Sixty of these sheets make up the 30 mm long armature core of a two-pole, 24 V motor that turns at up to 3,800 rpm. The core is pressed on a knurled 8 mm shaft and turns inside magnets with a 38 mm bore, each of which covers 120° and gives 0.44 mWb. It carries twelve coils of 35 turns in 0.4 mm wire, which go to a twelve-bar commutator, and the slots get a 0.2 mm insulating coat before winding. The sheets should reach the shaft as one stack, without loose handling. That makes 12 million a year.

The flux in the core reverses with every half turn, so it is built of 0.5 mm electrical steel, M400-50A, stamped in a progressive die.

The outside is 37 mm, which leaves an air gap of 0.5 mm. Twelve slots match the twelve coils and bars. The teeth are 2.6 mm wide all along. Four of them stand under a magnet: 0.44 mWb / (4 x 2.6 x 30 mm²) = 1.4 T, below saturation.

Each slot holds 70 wires. Their copper fills about a quarter of it, which leaves room for insulation and for winding by machine through the 2 mm mouth.

Three half-sheared pegs, 1.6 mm across and 0.25 mm high, press into the next sheet, so the stack leaves the die in one piece. They sit behind teeth, near the shaft. With pegs on every sheet, each stack would also lock to the next one in the die, and no separate 30 mm core would come out. So one sheet in sixty, the end one on the peg side, has three 1.6 mm holes punched right through in place of the pegs. The die punches them on every sixtieth stroke only. The model builds this sheet as `end_sheet`, and the other fifty-nine as `result`. The bore is 7.96 mm, for a press fit on the knurl.

The model, in FreeCAD:

```python
"""Lamination."""

import math
import FreeCAD as App
import Part
from FreeCAD import Vector

SHAFT_D = 8
STACK_D = 37
SHEET_T = 0.5
SLOTS = 12
SLOT_ROOT = 8.5
SLOT_TOP = 17
SLOT_MOUTH = 2
TOOTH_W = 2.6
INTERLOCK_R, INTERLOCK_D, INTERLOCK_H, INTERLOCKS = 6.3, 1.6, 0.25, 3  # half-shears that lock each sheet to the next


def tan(angle):
    return math.tan(math.radians(angle))


def polar(r, angle):
    return r * math.cos(math.radians(angle)), r * math.sin(math.radians(angle))


def discs(d, h, z, centres):
    return [Part.makeCylinder(d / 2, h, Vector(x, y, z)) for x, y in centres]


def upright_edges(shape, x):
    """The edges through the sheet's thickness at x."""
    return [e for e in shape.Edges
            if abs(e.CenterOfMass.x - x) < 1e-4 and abs(e.CenterOfMass.z - SHEET_T / 2) < 1e-4]


def slot_cutter():
    """One armature slot, about +x, between teeth of even width."""
    half = lambda r: r * tan(180 / SLOTS) - TOOTH_W / 2 / math.cos(math.pi / SLOTS)
    root, top = SLOT_ROOT, SLOT_TOP - 0.3
    corners = [(root, -half(root)), (top, -half(top)), (top, half(top)), (root, half(root))]
    wire = Part.makePolygon([Vector(x, y, 0) for x, y in corners + corners[:1]])
    slot = Part.Face(wire).extrude(Vector(0, 0, SHEET_T))
    slot = slot.makeFillet(0.5, upright_edges(slot, root))
    slot = slot.makeFillet(1, upright_edges(slot, top))
    mouth = Part.makeBox(5, SLOT_MOUTH, SHEET_T, Vector(STACK_D / 2 - 2.5, -SLOT_MOUTH / 2, 0))
    return slot.fuse(mouth).removeSplitter()


KNURL_FIT = 0.04
STACK_BORE = SHAFT_D - KNURL_FIT
INTERLOCK_AT = [polar(INTERLOCK_R, 180 / SLOTS + 360 * k / INTERLOCKS) for k in range(INTERLOCKS)]

lamination = Part.makeCylinder(STACK_D / 2, SHEET_T)
lamination = lamination.cut(Part.makeCylinder(STACK_BORE / 2, SHEET_T))
slot = slot_cutter()
for k in range(SLOTS):
    lamination = lamination.cut(slot.rotated(Vector(0, 0, 0), Vector(0, 0, 1), 360 * k / SLOTS))
lamination = lamination.multiFuse(discs(INTERLOCK_D, INTERLOCK_H, SHEET_T, INTERLOCK_AT))
for recess in discs(INTERLOCK_D, INTERLOCK_H, 0, INTERLOCK_AT):
    lamination = lamination.cut(recess)

result = lamination.removeSplitter()
Part.show(result)
```
